A robot's column has to turn 186° each way before it is stopped, which is more than a fixed stop allows. We want a loose piece that the column's lug pushes along a groove until it meets a buffer.

Measure radii from the column axis and heights from the groove's floor. The groove runs from radius 192 to 232 and is 48 deep. Buffers 40 mm across face each other at ±25° from its middle, centred 27 high. A 12.7 mm plate on top covers everything beyond radius 218.

The column's disc turns above, out to radius 190. Its lug is 6° wide each way, reaches radius 216 and spans heights 53 to 77. It passes the groove's middle at 180°.

The buffer pushes back with 38 kN. The piece must not lift out. 400 a year.

The stopping angle fixes the proportions. From 180 + 25 − 6 = 199°, the half-angles of sliding block and nose must take away 13° to leave 186. I give the block 9° and the nose 4°.

The block fills the groove with 0.2 mm of play on each side and is 47.8 high. The cover plate overlaps its outer part and keeps it in. The nose rises to 73 between radius 194 and 217, which leaves 4 mm to the disc and 1 mm to the plate.

The lug meets the nose over about 22 × 20 mm, some 15 mm above the block. With 39 kN there, the root of 23 × 28.7 mm bends at about 190 MPa. Mild steel would have little left for a blow, so the piece is 42CrMo4. It is milled from one block, so nose and block have no joint.

CAD program (CadQuery, mm):

```python
"""Trailing stop. The origin lies on the groove's floor at radius 212; the column axis is at x = -212."""

import math
import cadquery as cq


def polar(r, angle):
    return (r * math.cos(math.radians(angle)), r * math.sin(math.radians(angle)))


BASE_H = 398
DISC_R = 190
A1_STOP_R = 212
TRACK_W, TRACK_DEPTH, TRACK_BLOCK, TRACK_NOSE, TRACK_NOSE_TO, TRACK_PLAY, TRACK_LAP = 40, 48, 9, 4, 423, 0.2, 14


def sector(r0, r1, half_angle):
    """A piece of a ring, about +x."""
    return (
        cq.Workplane("XY", origin=(-A1_STOP_R, 0, 0))
        .moveTo(*polar(r0, -half_angle))
        .threePointArc((r0, 0), polar(r0, half_angle))
        .lineTo(*polar(r1, half_angle))
        .threePointArc((r1, 0), polar(r1, -half_angle))
        .close()
    )


KEEPER_R = A1_STOP_R + TRACK_W / 2 - TRACK_LAP
STOP_FOOT, STOP_H = TRACK_DEPTH - TRACK_PLAY, TRACK_NOSE_TO - BASE_H + TRACK_DEPTH

# The block that slides in the track, and its nose between the column's disc and the keeper.
half = TRACK_W / 2 - TRACK_PLAY
block = sector(A1_STOP_R - half, A1_STOP_R + half, TRACK_BLOCK).extrude(STOP_FOOT)
nose = sector(DISC_R + 4, KEEPER_R - 1, TRACK_NOSE).extrude(STOP_H)
stop = block.union(nose)

result = stop
```
